The left flank of an outdoor rover's steel frame, 200 a year, has its outer face 130 mm from the centre plane; points are (x aft of mid-wheelbase, z above ground) in mm. It meets a floor along (−284,155), (−200,155), (−135,105), (463,105), a nose floor at z 241 ahead of x −350, an axle plate at z 160 from −348 to −290 and end plates at x −460 and 463, leaves x −440 to −352 open below z 215 for steering rods, and carries 700 N from a 40 mm rail 115 mm off centre, through a 1.2 mm deck sheet whose underside is at z 358.8, held by M4 screws at x −443, −345, −170, 5, 180, 355, 440. An axle tube at (325,165) brings an 89 mm pilot, four M8 on a 98 mm square and 440 N m into a thick plate behind; fuses need covered access at (−55,212), a grommet 40 mm at (122,292), and panels M4 at (−170,346), (−60,346), (50,346), (−450,251), (−337,251), (130,250), (−256,193), (250,208), (430,208), (412,245), (412,306), (−118,117), (−45,117), (102,117).

The wall has to join a steel frame, carry a rail along its top and locate an axle. One laser-cut blank of 2 mm S235 does this with a single bend, and it is coated after welding.

The top folds inward by 26 mm, from 130 to 104 mm off centre. This ledge lies under the rail and takes its screws, and the upright web carries the load down. The lower edge follows the floor line and steps up round the steering rods.

At the axle the hole is 89.5 mm, so the pilot passes through to the thick plate that locates it. The four 9 mm holes only let the M8 screws through, because 2 mm is too thin to thread.

Panel screws get 5.4 mm holes for pressed-in M4 nuts, and 7.1 mm holes where threaded standoffs hold a panel or cover away from the wall. The fuse opening is 108 x 54 mm with 8 mm corners, enough for fingers and a fuse puller.

The model, in build123d:

```python
"""Side wall left."""

import math
from build123d import *

X, Y, Z = Vector(1, 0, 0), Vector(0, 1, 0), Vector(0, 0, 1)
CUT = Mode.SUBTRACT
CLEAR = {3: 3.4, 4: 4.5, 5: 5.5, 6: 6.6, 8: 9, 16: 16.4, 20: 20.5}
CLINCH = {3: (4.2, 6.3, 1.5), 4: (5.4, 7.9, 2)}  # shank, body, height
STANDOFF = {3: 4.2, 4: 7.1}
WHEELBASE = 650
TYRE_D = 330
REAR_X = WHEELBASE / 2
AXLE_Z = TYRE_D / 2
FRAME_T = 2
HEAVY_T = 6
SKIN_T = 1.2
WALL_Y, LEDGE_Y, DECK_Z = 130, 104, 360
INNER_Y, WALL_TOP = WALL_Y - FRAME_T, DECK_Z - SKIN_T
NOSE_X, TAIL_X, STEER_X = -460, 463, -350
FLOOR_Z = 105
BEAM_PLATE_Z = 155
NOSE_FLOOR_Z = 241
CHIN_Z = 157
RIB_X = -290
FLOOR_LINE = [(RIB_X + HEAVY_T, BEAM_PLATE_Z), (-200, BEAM_PLATE_Z), (-135, FLOOR_Z), (TAIL_X, FLOOR_Z)]
HATCH_X, HATCH_Z, HATCH_L, HATCH_H, HATCH_RIM = -55, 212, 108, 54, 18  # to the fuses
HATCH_SCREWS = [(u * (HATCH_L + HATCH_RIM) / 2, v * (HATCH_H + HATCH_RIM) / 2) for u, v in ((-1, 0), (0, -1), (1, 0), (0, 1))]
SKIRT_SCREWS = [(102, 117), (-45, 117)]
DECK_SCREWS_X = [-443, 440]
ARCH_SCREWS = [(250, 208), (430, 208)]
WAIST_SCREWS = [(50, 346), (-60, 346), (-170, 346)]
GILL_SCREWS = [(130, 250), (-118, 117), (-256, 193)]
CHEEK_SCREWS = [(-450, 251), (-337, 251)]
VENT_SCREWS = [(412, 306), (412, 245)]
STOP_X = 122
STOP_LEAD_Z = 292
GROMMET_D = 40
RAIL_Y = 115
RAIL_X = 5
RAIL_SCREWS = [-350, -175, 0, 175, 350]
LEDGE_SCREWS_X = DECK_SCREWS_X + [RAIL_X + x for x in RAIL_SCREWS]
PIVOT_Z = 124
BEAM_H = 30
BEAM_ROCK = 5
BUFFER_H = 10
TUBE_PILOT = 89
FLANGE_SCREW = 49


def pad(plane, corners, amount, mode=Mode.ADD, radius=0):
    """Extrudes a polygon drawn on plane, its corners rounded by radius."""
    with BuildSketch(plane) as sketch:
        Polygon(*corners, align=None)
        if radius:
            fillet(sketch.vertices(), radius)
    extrude(sketch.sketch, amount, dir=plane.z_dir, mode=mode)


def block(xs, ys, zs, mode=Mode.ADD, radius=0, along=Z):
    """A box between two values of x, y and z; its edges along one axis are rounded by radius."""
    plane, us, vs, ws = (Plane.YZ, ys, zs, xs) if along == X else (Plane.ZX, zs, xs, ys) if along == Y else (Plane.XY, xs, ys, zs)
    pad(plane.offset(ws[0]), [(us[0], vs[0]), (us[1], vs[0]), (us[1], vs[1]), (us[0], vs[1])], ws[1] - ws[0], mode, radius)


def span(size, middle=0):
    return middle - size / 2, middle + size / 2


def bosses(d, points, along, length, mode=Mode.ADD):
    add([Solid.make_cylinder(d / 2, length, Plane(origin=point, z_dir=along)) for point in points], mode=mode)


def holes(d, points, along, depth):
    bosses(d, points, along, depth, CUT)


def pierce(d, points, along):
    """Holes through the sheet that the points lie on."""
    holes(d, [Vector(point) - along * HEAVY_T for point in points], along, 2 * HEAVY_T)


def square(half, z=0):
    return [(x, y, z) for x in (-half, half) for y in (-half, half)]


def fold(t, metal, *flats, radii={}):
    """Folded sheet, t thick. Each flat is its corners on one face of the sheet, and the metal lies toward `metal` of the first.
    Where two flats share an edge there is a bend, with a relief at an end that a flat runs on past; its inner radius is t, or radii[number of the later flat]."""
    flats = [[Vector(corner) for corner in flat] for flat in flats]
    rim = lambda flat: list(zip(flat, flat[1:] + flat[:1]))
    normal = lambda flat: sum((a.cross(b) for a, b in rim(flat)), Vector()).normalized()
    if normal(flats[0]).dot(metal) < 0:
        flats[0].reverse()
    for k, flat in enumerate(flats):
        if any(edge in rim(earlier) for edge in rim(flat) for earlier in flats[:k]):
            flat.reverse()
    faces, bends = [Face(Wire.make_polygon(flat)) for flat in flats], []
    for i, k, a, b in [(i, k, a, b) for k in range(len(flats)) for i in range(k) for a, b in rim(flats[i]) if (b, a) in rim(flats[k])]:
        up, line = normal(flats[i]), (b - a).normalized()
        angle = up.get_angle(normal(flats[k]))
        outer = line.cross(normal(flats[k])).dot(up) > 0
        radius = radii.get(k, t) + t * outer
        setback, short = radius * math.tan(math.radians(angle / 2)), [0, 0]
        for n, sense in ((i, 1), (k, -1)):
            inward, cut = normal(flats[n]).cross(line) * sense, []
            for end, (corner, way) in enumerate(((a, -1), (b, 1))):
                side = (flats[n][(flats[n].index(corner) + way * sense) % len(flats[n])] - corner).normalized()
                beyond, rise = side.dot(line * way), side.dot(inward)
                if rise > 0.2 or beyond < 0:
                    short[end] = max(short[end], -setback * beyond / rise)
                    reach = corner + line * way * (max(0, setback * beyond / rise) + 0.5)
                    cut += [reach - inward * t, reach + inward * setback][::-way]
                else:
                    reach = corner + line * way * 1.5 * t
                    cut += [reach - inward * t, reach + inward * (setback + t), corner + inward * (setback + t), corner + inward * setback][::-way]
            faces[n] = (faces[n] - Face(Wire.make_polygon(cut))).faces().sort_by(SortBy.AREA)[-1]
        p, q = (point + up.cross(line) * setback for point in (a + line * short[0], b - line * short[1]))
        axis = Axis(p + up * radius, -line) if outer else Axis(p - up * radius, line)
        bends.append(Solid.revolve(Face(Wire.make_polygon([p, q, q + up * t, p + up * t])), angle, axis))
    add([Solid.extrude(face, normal(flat) * t) for face, flat in zip(faces, flats)] + bends)


ROCK = math.radians(BEAM_ROCK)
KNEE_Y = ((BEAM_PLATE_Z - PIVOT_Z) * math.cos(ROCK) - BEAM_H / 2 - BUFFER_H) / math.sin(ROCK)
WING_RISE = (INNER_Y - KNEE_Y) * math.tan(ROCK)
AXLE_SCREWS = [(REAR_X + u, AXLE_Z + v) for u, v, _ in square(FLANGE_SCREW)]
WALL_NUTS = WAIST_SCREWS + GILL_SCREWS + CHEEK_SCREWS + VENT_SCREWS + ARCH_SCREWS
HATCH_STOPS = [(HATCH_X + u, HATCH_Z + v) for u, v in HATCH_SCREWS]


def on_wall(points, y=WALL_Y):
    return [(x, y, z) for x, z in points]


def make_side_wall_right():
    with BuildPart() as wall:
        outline = [(NOSE_X, WALL_TOP), (NOSE_X, CHIN_Z), (-445, CHIN_Z), (-445, 219), (-419, NOSE_FLOOR_Z), (STEER_X, NOSE_FLOOR_Z),
                   (STEER_X, BEAM_PLATE_Z + WING_RISE), (RIB_X - 6, BEAM_PLATE_Z + WING_RISE), (RIB_X, BEAM_PLATE_Z), *FLOOR_LINE[1:], (TAIL_X, WALL_TOP)]
        fold(FRAME_T, -Y, on_wall(outline), [(x, y, WALL_TOP) for x, y in ((NOSE_X, WALL_Y), (TAIL_X, WALL_Y), (TAIL_X, LEDGE_Y), (NOSE_X, LEDGE_Y))])
        pierce(CLINCH[4][0], [(x, RAIL_Y, WALL_TOP) for x in LEDGE_SCREWS_X], Z)
        pierce(TUBE_PILOT + 0.5, on_wall([(REAR_X, AXLE_Z)]), Y)
        pierce(CLEAR[8], on_wall(AXLE_SCREWS), Y)
        pierce(GROMMET_D, on_wall([(STOP_X, STOP_LEAD_Z)]), Y)
        pierce(STANDOFF[4], on_wall(SKIRT_SCREWS + HATCH_STOPS), Y)
        pierce(CLINCH[4][0], on_wall(WALL_NUTS), Y)
        block(span(HATCH_L, HATCH_X), (INNER_Y, WALL_Y), span(HATCH_H, HATCH_Z), CUT, 8, Y)
    return wall.part


part = make_side_wall_right()

with BuildPart() as piece:
    mirror(part, Plane.XZ)

result = piece.part
```
